A sampling tower turns wash bottles (15 x 47 mm) and sample vials (11.6 mm across, up to 34.5 high when capped) under a syringe needle 35 mm from the turret's axis, and also has to let the needle and an 8 mm wide foot pass straight down to an inlet. Heights count from the tower's base: the motor, 28 mm square, stands up to 47 in the middle, and its shaft is 8 mm thick up to 57 with a 2 x 18 mm cross pin at 54.5, then 6 mm with a flat 2.5 off centre and parallel to the pin, then threaded M5 from 62.5. Four bottles and three vials are wanted; a fixed arm passes over them at 64, the syringe's holder comes down to 47 at 24 mm from the axis, and guide rods limit the radius to 46 mm. Solvents drip on it, the motor gives 0.06 N m, and 1,000 are needed yearly.

Solvent drips choose polypropylene, and seven deep cups on one piece choose moulding.

The middle is a bell that drops over the motor. It is 46 mm across, which clears the syringe holder by 1 mm, and saves the height of a turret stacked on top. A 2 mm deck of 90 mm diameter joins the cups at height 44, under the holder's lowest point. A sector of 72 degrees is left open for needle and foot.

Cup floors differ so that the tops come close under the fixed arm: 13 for bottles, which end at 60, and 28.5 for vials, of which the tallest ends at 63. The cups are 15.8 and 12.5 mm wide, narrow slightly downward to leave the mould, and have flared mouths that guide a vial in.

The shaft hole has a flat, so the turret fits one way only. Beneath it a tapered slot sits on the cross pin, and a nut on the M5 thread draws it down until there is no play.

The part in CadQuery (millimetres):

```python
"""Turret."""

import math
import cadquery as cq


def polar(r, angle):
    return (r * math.cos(math.radians(angle)), r * math.sin(math.radians(angle)))


DRAFT = 1
TURRET_R = 35
TURRET_TOP, TURRET_DECK, TURRET_D, TURRET_HUB_D, OPEN_SECTOR = 63, 44, 90, 46, 36
BOTTLES, BOTTLE_Z = [polar(TURRET_R, 198 + 36 * k) for k in range(4)], 13
SAMPLES, SAMPLE_Z = [polar(TURRET_R, 90 + 30 * k) for k in range(3)], 28.5  # 35.5 under the fixed arm: capped vials measure 33.2 to 34.5
DRIVE_PIN_Z = TURRET_TOP - 8.5
POCKET_LEAD = 0.7


def level(z):
    return cq.Workplane("XY", origin=(0, 0, z))


under = TURRET_DECK - 2
ceiling = TURRET_TOP - 2
shaft_z = TURRET_TOP - 6
foot = DRIVE_PIN_Z - 2.5

# deck with its open sector
sector = [(0, 0), polar(90, -OPEN_SECTOR), polar(90, OPEN_SECTOR)]
turret = level(under).circle(TURRET_D / 2).extrude(TURRET_DECK - under)
turret = turret.cut(level(under).polyline(sector).close().extrude(TURRET_DECK - under))

# hollow hub
hub = (
    level(under)
    .circle(TURRET_HUB_D / 2)
    .extrude(TURRET_TOP - under, taper=DRAFT)
    .faces(">Z")
    .edges()
    .fillet(2)
)
turret = turret.union(hub)
turret = turret.cut(level(under).circle(TURRET_HUB_D / 2 - 2).extrude(ceiling - under, taper=DRAFT))

# shaft boss and drive slot
turret = turret.union(level(ceiling).circle(11 / 2).extrude(shaft_z - ceiling, taper=DRAFT))
drive = cq.Sketch().rect(5.6, 19).vertices().fillet(1)
turret = turret.union(level(ceiling).placeSketch(drive).extrude(foot - ceiling, taper=DRAFT))
turret = turret.cut(level(foot).circle(8.4 / 2).extrude(shaft_z - foot, taper=DRAFT))
turret = turret.cut(level(foot).rect(2.15, 20).extrude(shaft_z - foot, taper=2))  # the nut draws this tapered slot down on the drive pin, without play

# cups, the shallow ones first, so that the newest are always the lowest
for at, d, floor in ((SAMPLES, 12.5, SAMPLE_Z), (BOTTLES, 15.8, BOTTLE_Z)):
    cups = level(under).pushPoints(at).circle((d + 3) / 2).extrude(floor - 1.6 - under, taper=DRAFT)
    turret = turret.union(cups).faces("<Z").edges().fillet(1)
    turret = turret.cut(level(TURRET_DECK).pushPoints(at).circle(d / 2).extrude(floor - TURRET_DECK, taper=0.6))
    turret = turret.cut(level(TURRET_DECK).pushPoints(at).circle(d / 2 + POCKET_LEAD).extrude(-1.6, taper=30))

# the shaft's flat lets it on one way only
shaft = [(2.65, -1.7), (2.65, 1.7), *[polar(3.15, a) for a in range(50, 311, 20)]]
turret = turret.cut(level(shaft_z).polyline(shaft).close().extrude(TURRET_TOP - shaft_z, taper=0.5))

result = turret
```
